A tilting camera on a robot's mast hangs between two uprights, and this one carries the free end of its axis in a 15 × 24 × 5 mm ball bearing. It stands against the flat side, 80 wide and 42 high, of a housing with four M3 threads, 16 mm either side of the middle at 10 and 33 mm above the housing's underside; the tilt axis is 133 mm above that same underside, the bearing's inner end lies in the plane of the flat side, and a 3 mm lead in a sealing bush of 8 mm leaves the housing at 12.5 mm, on the middle line, and runs up outside to the axis. The camera may be knocked sideways against a door frame with 100 N at the bearing, in rain; one is needed for each of 40 robots a year.

A flat plate is enough, as the bearing starts in the plane of the housing's side. It is laser-cut from 6.35 mm 6061-T6, which holds the whole width of the 5 mm bearing. A laser is too coarse for the seat: it is cut at 23 and bored to 23.99 after anodising, a light press fit for the outer ring. The seat has no shoulder, the knock pushes along its axis, and M7 can leave the ring 0.009 loose. So the ring goes in with retaining compound: at 5 MPa on π × 24 × 5 = 377 mm² it holds 1.9 kN.

The sideways knock is its main load. At the upper screws, 100 mm below the axis, 100 N gives 10 N m. The plate is 62 wide there, less two countersinks: 10,000 / (48.4 × 6.35² / 6) = 31 MPa, an eighth of the 240 at which 6061-T6 yields. So the bearing's width sets the thickness, not the knock. Above 98 mm it narrows to 48 and ends in a 24 mm radius round the bearing.

The four M3 screws are countersunk, so the lead outside has no heads to rub on. An 8 mm hole on the middle line takes its sealing bush. The plate is tumbled and anodised, since hands will hold it.

The model, in build123d:

```python
"""Head cheek. y is up, from the housing's underside. z runs along the tilt axis from the housing's middle: the housing's side is at z = -42, and the plate's outside faces -z."""

import math
from functools import cache
from build123d import *

CUT = Mode.SUBTRACT
UP = (0, 0, 1)
DOWN = (0, 0, -1)


def grid(xs, ys):
    return [(x, y) for x in xs for y in ys]


def both(v):
    return -v, v


def at_z(z, points):
    return [(x, y, z) for x, y in points]


T6 = 6.35
CLEAR = {3: 3.4, 4: 4.5, 5: 5.5, 6: 6.6, 8: 9, 10: 11}
BEARINGS = {"6009": (45, 75, 16), "7004": (20, 42, 12), "3202": (15, 35, 16), "3000": (10, 26, 12), "6900": (10, 22, 6), "6902": (15, 28, 7),
            "6802": (15, 24, 5), "6804": (20, 32, 7), "6810": (50, 65, 7), "6814": (70, 90, 10), "6815": (75, 95, 10)}
SEATS = {number: round(outside - (0.02 if outside > 30 else 0.01), 2) for number, (_, outside, _) in BEARINGS.items()}  # N7; M7 for the small ones
TILT_RISE = 133
HEAD_Y = 42
HEAD_SIDE_SCREWS = grid(both(16), (10, 33))
TILT_BOX_HALF = 31
TILT_BOX_TOP = 98
TILT_R = 24


def outline(*corners):
    """A polygon through (x, y) or (x, y, corner radius)."""
    points, turns = [Vector(c[0], c[1]) for c in corners], []
    for k, p in enumerate(points):
        r = corners[k][2] if len(corners[k]) > 2 else 0
        a, b = (points[k - 1] - p).normalized(), (points[(k + 1) % len(points)] - p).normalized()
        half = math.acos(a.dot(b)) / 2
        turns.append((p + a * (r / math.tan(half)), p + (a + b).normalized() * (r / math.sin(half) - r), p + b * (r / math.tan(half))) if r else (p, None, p))
    return traced(turns)


def traced(turns):
    """A face inside arcs (start, middle, end) and the straight lines between them."""
    edges = []
    for (start, middle, end), (following, _, _) in zip(turns, turns[1:] + turns[:1]):
        if middle is not None:
            edges.append(Edge.make_three_point_arc(start, middle, end))
        if (following - end).length > 1e-5:
            edges.append(Edge.make_line(end, following))
    face = Face(Wire(edges))
    return Sketch([face if face.normal_at().Z > 0 else -face])


def slab(sketch, z0, z1, mode=Mode.ADD):
    """A sketch in x, y, extruded from z0 to z1."""
    extrude(Plane.XY.offset(z0) * sketch, z1 - z0, dir=UP, mode=mode)


def rods(d, points, way, length, mode=Mode.ADD):
    with Locations(*[Plane(p, z_dir=way) for p in points]):
        Cylinder(d / 2, length, align=(Align.CENTER, Align.CENTER, Align.MIN), mode=mode)


def holes(d, points, way, depth):
    rods(d, points, way, depth, CUT)


def cones(d, points, way, depth, angle=45):
    with Locations(*[Plane(p, z_dir=way) for p in points]):
        Cone(d / 2, d / 2 - depth * math.tan(math.radians(angle)), depth, align=(Align.CENTER, Align.CENTER, Align.MIN), mode=CUT)


def countersunk(m, points, way, depth):
    holes(CLEAR[m], points, way, depth)
    cones(2.24 * m + 0.1, points, way, (2.24 * m + 0.1 - CLEAR[m]) / 2)


PAN_SCREW_Z = 12.5


def yoke_outline():
    side = [(TILT_BOX_HALF, 0, 3), (TILT_BOX_HALF, TILT_BOX_TOP, 5), (TILT_R, TILT_BOX_TOP + 8, 8), (TILT_R, TILT_RISE + TILT_R, TILT_R)]
    return outline(*side, *[(-x, y, r) for x, y, r in side[::-1]])


@cache
def make_head_cheek():
    with BuildPart() as part:
        slab(yoke_outline(), -HEAD_Y - T6, -HEAD_Y)
        holes(SEATS["6802"], [(0, TILT_RISE, -HEAD_Y)], DOWN, T6)
        holes(8, [(0, PAN_SCREW_Z, -HEAD_Y)], DOWN, T6)
        countersunk(3, at_z(-HEAD_Y - T6, HEAD_SIDE_SCREWS), UP, T6)
    return part.part


result = make_head_cheek()
```
